- Hood over a microtome's crank, carriage and wiring in a freezer chamber. It keeps shavings and gloved fingers out from above and both sides. The rear may stay open.
- Datum: the specimen axis and the rear face of the front plate. The axis falls by 30° towards the rear.
- Front plate, to be met flush: from 96 mm left to 162 mm right, 78 mm up and 115 mm down.
- A column's top face, 76.8 mm up, reaches from 57 to 41 mm left and 97.65 mm back from the plate. It has M4 threads 49 mm left, at 13.65 and 85.65 mm behind the plate.
- A 15 mm shaft leaves to the right, 50.65 mm behind the plate and 69.5 mm below the axis. It is already in place when the hood is lowered on. A coupling turns on it from 168 mm right.
- The feed motor reaches 206.65 mm behind the plate.
- A drip tray passes 89 mm above the axis.
- -30 °C, meltwater, 70% ethanol. No load but its own weight.
- 400 a year.

Three sides to close and one direction of fitting lead to a folded U, open at the front, rear and bottom. I cut it from 1.21 mm stainless sheet and bend it three times, first a small lug and then the two long edges, with an inside radius of one thickness. Stainless, passivated, stands meltwater and ethanol without paint that could chip.

Its outside is 258 mm wide and 193 mm high, the same as the front plate. Top and right side then stay 11 mm below the drip tray and 6 mm short of the coupling. It is 205 mm deep, so the motor's last 2 mm look out of the open rear.

The shaft is there first, so its opening is a slot, 20 mm wide, that runs down to the lower edge. The hood drops over the shaft and keeps 2.5 mm clear of it. Below the shaft the slot alone would stay open, 20 mm wide and 38 mm high, and a gloved finger would get in there. So a plate of the same sheet, 50 mm wide and 35 mm high, closes it from the lower edge up to 3 mm below the shaft. The plate is a piece of its own, with two 4.5 mm holes 35 mm apart at half its height. Once the hood is on, two M4 × 8 button-head screws hold it from outside, in a hardened stainless M4 clinch nut on each side of the slot. Their heads end 2.6 mm short of the coupling.

Two 4.5 mm holes in the top meet the column. Both are on the left, so the right wall needs a hold of its own.

On the column's two screws alone, 2.5 mm would be too little to count on. The top reaches 203 mm past the column. Across the tilted top, this part weighs 3.4 N and the right wall at its end, with the plate over the slot, also 3.4 N. As a cantilever held along all its 205 mm, with EI = 6.05 million N mm², it would sag by 3.4 × 203³ / (8 EI) + 3.4 × 203³ / (3 EI) = 2.2 mm. If only the 98 mm on the column carried it, it would sag by 4.5 mm. The truth lies between, so the wall could come to rest on the turning shaft, and its top edge would not be flush with the front plate.

So the right wall has a lug folded inwards from its front edge, 18 mm wide and 30 mm high, level with the axis. A slit on each side, 1.5 mm wide and 3 mm deep, frees its bend. A hardened stainless M4 clinch nut in the lug, 152 mm right, takes an M4 × 12 countersunk screw through the front plate. A hand lifts the wall until the screw catches, and the screw's head then centres the lug. I ask the front plate's designer for the hole: 4.5 mm, countersunk from the front, 152 mm right and level with the axis.

With the wall held there, the top sags between column and wall by no more than 5 × 3.4 × 203³ / (384 EI) = 0.06 mm, or 0.13 mm if only the 98 mm carry it. Nor can the wall tip down at the rear, as its front edge bears on the front plate down to 115 mm below the axis. Even all 6.8 N, 102 mm behind the lug, pull on it with only 6.8 × 102 / 115 = 6 N and bend it by less than 0.01 mm. So the wall stays clear of the shaft, and the top edge flush with the front plate.

The model, in CadQuery, is the hood alone, with the holes for its clinch nuts. The nuts and the plate over the slot are separate pieces:

```python
"""Microtome cover.

x runs to the right and z up from the specimen axis. y runs back from the front
plate's front face, so the brief's datum, its rear face, is at y = PLATE_T.
"""

import cadquery as cq

STAINLESS = 1.21
BASE_Z = -115
PLATE_T, PLATE_LEFT, PLATE_RIGHT, PLATE_TOP = 6.35, -96, 162, 78
TOP_SCREWS = [(-49, 20), (-49, 92)]
CRANK_Y = 57
CRANK_Z = -69.5
LUG, LUG_HIGH, LUG_SCREW = 18, 30, (152, 0)  # holds the right wall to the front plate
SLIT, SLIT_DEEP = 1.5, 3  # on each side of the lug, to free its bend
WAY_SCREWS = [(CRANK_Y - 17.5, -97.5), (CRANK_Y + 17.5, -97.5)]  # for the plate that closes the slot below the shaft
CLINCH = 5.4  # hole for an M4 clinch nut


def arch(t, radius):
    """Block under the cover's outline moved in by t, with its two upper edges rounded."""
    return (
        cq.Workplane("XY", origin=(PLATE_LEFT + t, PLATE_T, BASE_Z))
        .box(PLATE_RIGHT - PLATE_LEFT - 2 * t, 205, PLATE_TOP - BASE_Z - t, centered=False)
        .edges("|Y and >Z")
        .fillet(radius)
    )


def lug_block(t, radius):
    """Block behind the lug's outline moved in by t, with its bent edge rounded."""
    return (
        cq.Workplane("XY", origin=(PLATE_RIGHT - LUG, PLATE_T + t, -LUG_HIGH / 2))
        .box(LUG - t, SLIT_DEEP - t, LUG_HIGH, centered=False)
        .edges("|Z and >X and <Y")
        .fillet(radius)
    )


cover = arch(0, 2 * STAINLESS).cut(arch(STAINLESS, STAINLESS))

lug = lug_block(0, 2 * STAINLESS).cut(lug_block(STAINLESS, STAINLESS))
lug_room = (  # the wall's edge where the lug and its slits are
    cq.Workplane("XY", origin=(PLATE_RIGHT - STAINLESS, PLATE_T, -LUG_HIGH / 2 - SLIT))
    .box(STAINLESS, SLIT_DEEP, LUG_HIGH + 2 * SLIT, centered=False)
)

shaft_way = (  # way for the shaft
    cq.Workplane("YZ", origin=(PLATE_RIGHT, 0, 0))
    .center(CRANK_Y, BASE_Z)
    .slot2D(2 * (CRANK_Z - BASE_Z) + 20, 20, 90)
    .extrude(-STAINLESS)
)
screw_holes = (
    cq.Workplane("XY", origin=(0, 0, PLATE_TOP))
    .pushPoints(TOP_SCREWS)
    .circle(4.5 / 2)
    .extrude(-STAINLESS)
)

lug_hole = (
    cq.Workplane("XZ", origin=(0, PLATE_T, 0))
    .pushPoints([LUG_SCREW])
    .circle(CLINCH / 2)
    .extrude(-STAINLESS)
)
way_holes = (
    cq.Workplane("YZ", origin=(PLATE_RIGHT, 0, 0))
    .pushPoints(WAY_SCREWS)
    .circle(CLINCH / 2)
    .extrude(-STAINLESS)
)

result = cover.cut(lug_room).union(lug).cut(shaft_way).cut(screw_holes).cut(lug_hole).cut(way_holes)
```
